Inside a turning steel drum of 770 mm bore radius, a removable cross of four spokes carries the bars of a heavy cage. This bracket holds the end of one spoke, which is 40 mm wide and lies flat against it. An M16 bolt at 725 mm radius clamps it with 110 kN, through a plate that covers 56 mm radially and 40 mm across. During assembly the cross must turn at least 5° either way about the drum's axis before it is locked. The spoke then pushes sideways with up to 11 kN and pulls off the face with 2.2 kN; a separate shoulder takes its end thrust. Passing bars need everything inside 690 mm radius. Yearly number: 240.

The bolt has to travel along an arc, so the bracket is a flat segment with a curved slot. It is laser-cut from 20 mm S235 and welded into the drum along its 770 radius.

The slot is 18 wide on 725 radius and lets the bolt move 5.5° each way. With its round ends it is about 157 long, so a 200 wide bracket keeps 21 at each end. The inner edge is at 695: the clamping plate reaches in to 697, and the bars stay clear.

Friction holds the setting. At 0.15, 110 kN gives 16.5 kN against the 11 kN side push. The plate bears on two lands of 19 × 40 beside the slot, at 110,000 / 1,520 = 72 MPa. The pull off the face bends the weld line by 2,200 × 45 / 13,300 = 7 MPa.

CAD program (CadQuery, mm):

```python
"""Slotted bracket. The origin is the middle of the slot, in which the spoke's bolt travels while the cross is lined up; the spoke lies against z = 0."""

import math

import cadquery as cq

BORE_R = 770
SPOKE_BOLT_R = 725
TAB_R = 695
SLOT_BRACKET_W = 200
SLOT_W = 18
SLOT_ANGLE = 5.5
TAB_T = 20

# Both profiles are drawn from the centre of the bore
bore_centre = (-SPOKE_BOLT_R, 0, 0)

half_w = SLOT_BRACKET_W / 2
x_inner = math.sqrt(TAB_R**2 - half_w**2)
x_outer = math.sqrt(BORE_R**2 - half_w**2)

bracket = (
    cq.Workplane("XY", origin=bore_centre)
    .moveTo(x_inner, -half_w)
    .lineTo(x_outer, -half_w)
    .threePointArc((BORE_R, 0), (x_outer, half_w))
    .lineTo(x_inner, half_w)
    .threePointArc((TAB_R, 0), (x_inner, -half_w))
    .close()
    .extrude(TAB_T)
)

c = math.cos(math.radians(SLOT_ANGLE))
s = math.sin(math.radians(SLOT_ANGLE))
slot_r = SLOT_W / 2
r_inner = SPOKE_BOLT_R - slot_r
r_outer = SPOKE_BOLT_R + slot_r
x_tip = SPOKE_BOLT_R * c - slot_r * s
y_tip = SPOKE_BOLT_R * s + slot_r * c

slot = (
    cq.Workplane("XY", origin=bore_centre)
    .moveTo(r_outer * c, -r_outer * s)
    .threePointArc((r_outer, 0), (r_outer * c, r_outer * s))
    .threePointArc((x_tip, y_tip), (r_inner * c, r_inner * s))
    .threePointArc((r_inner, 0), (r_inner * c, -r_inner * s))
    .threePointArc((x_tip, -y_tip), (r_outer * c, -r_outer * s))
    .close()
    .extrude(TAB_T)
)

result = bracket.cut(slot)
```
